In a hollow robot joint, a part must carry the output's angle back past the motor to an encoder, and shield the cables that run through the middle. z = 0 is the reducer flange's seat.

1. Front: the reducer's output has a Ø67 recess, 3 mm deep, below its face at z = 32. The next link has a Ø67 bore above that face, and is to be centred by this part.
2. The motor shaft around it has a 32 mm bore, ends at z = −115.5 and turns at up to 1,600 rpm.
3. A magnetic ring, 29.25 mm bore and 5 mm wide, sits from z = −116.5 to −121.5.
4. A bearing, 25 mm bore and 4 mm wide, sits from z = −122.5 to −126.5.
5. The cable bundle is 14 mm across and twists by ±170°. Just behind the part, a fixed plastic bush with a 20 mm bore keeps it off the part's rear edge.
6. The part carries no drive torque. 200 are needed a year.

With no drive torque to carry, this is a light tube with a flange, turned from 6061 bar against the tailstock and then drilled through. Aluminium is also non-magnetic, which suits a seat for an encoder ring.

The flange is Ø66.96 and 6 mm thick. Half lies in the reducer's recess, where it is bonded, and half stands out to centre the next link. The tube is 30 mm outside and 22 mm inside, so it keeps 1 mm all round to the spinning motor shaft and leaves the cables room to twist.

Towards the rear the diameter steps down twice: to 29.2 mm for the magnetic ring and 25.01 mm for the bearing. Both pieces go on from behind: the ring slides, and the bearing is pressed on after it, as its seat is 0.01 mm over its bore. With the bearing right beside the ring, the ring runs true although the flange is about 150 mm away. A 2.5 mm chamfer at the front mouth keeps a sharp edge off the cables.

The model, in FreeCAD:

```python
"""Output shaft 45."""

import FreeCAD as App
import Part
from FreeCAD import Vector

PLAY = 0.04
K5 = 0.01
LEAD_IN = 0.5


def drive_sizes(**given):
    """A drive's levels along its axis: z = 0 is the seat of the reducer's flange, the output looks up"""
    d = dict(given)
    d["hub"] = d["shaft"] + 5  # the output shaft's flange centres the next link, 3 deep in each
    d["rotor_head"] = -d["depth"] - 2
    d["rotor_top"] = d["rotor_head"] - 3.5
    d["stack_top"] = d["rotor_top"] - 2
    d["stack_end"] = d["stack_top"] - d["stack"]
    d["wall_top"] = d["stack_end"] - d["coil"] - 1.5
    d["wall_end"] = d["wall_top"] - d["wall"]
    d["brake_end"] = d["wall_end"] - d["brake_length"]
    d["ring_top"] = d["brake_end"] - 1
    d["shaft_end"] = d["ring_top"] - ENCODER_RING
    d["carrier_top"] = d["ring_top"] - 2 * READER[2]
    d["tube_end"] = d["carrier_top"] - d["tube_bearing"][2]
    d["ring_seat"] = d["tube"] - 0.8
    return d


READER = (12, 22, 6)
ENCODER_RING = 5
HUB_DEPTH = 3  # the reducers are ordered with this pilot recess in the output, and the input shaft ending under it
LARGE_MOTOR = dict(stack=25, coil=6.5)
LARGE_KIT = dict(wall=6, tube=30, tube_bore=22, tube_bearing=(25, 32, 4), brake_length=19)
REDUCER_45 = dict(depth=44, out_z=32, shaft=62)
DRIVE_45 = drive_sizes(**REDUCER_45, **LARGE_MOTOR, **LARGE_KIT)


def section(corners):
    """Half the section of a round piece, as (radius, z); a third number chamfers the corner."""
    points = [Vector(c[0], 0, c[1]) for c in corners]
    path = []
    for i, corner in enumerate(corners):
        p = points[i]
        if len(corner) == 3:
            for neighbour in (points[i - 1], points[(i + 1) % len(points)]):
                path.append(p + (neighbour - p).normalize() * corner[2])
        else:
            path.append(p)
    return Part.Face(Part.makePolygon(path + path[:1]))


def output_shaft_section(d):
    hub, top, journal = d["hub"] / 2 - PLAY / 2, d["out_z"] + HUB_DEPTH, (d["tube_bearing"][0] + K5) / 2
    bore, tube, ring_seat = d["tube_bore"] / 2, d["tube"] / 2, d["ring_seat"] / 2
    return section([(bore, top, 2.5), (hub, top, LEAD_IN), (hub, d["out_z"] - HUB_DEPTH, LEAD_IN), (tube, d["out_z"] - HUB_DEPTH), (tube, d["shaft_end"] - 1),
                    (ring_seat, d["shaft_end"] - 1), (ring_seat, d["carrier_top"]), (journal, d["carrier_top"]), (journal, d["tube_end"], 0.3), (bore, d["tube_end"], 0.3)])


d = DRIVE_45

tube = output_shaft_section(d).revolve(Vector(0, 0, 0), Vector(0, 0, 1), 360)

result = tube
Part.show(result)
```
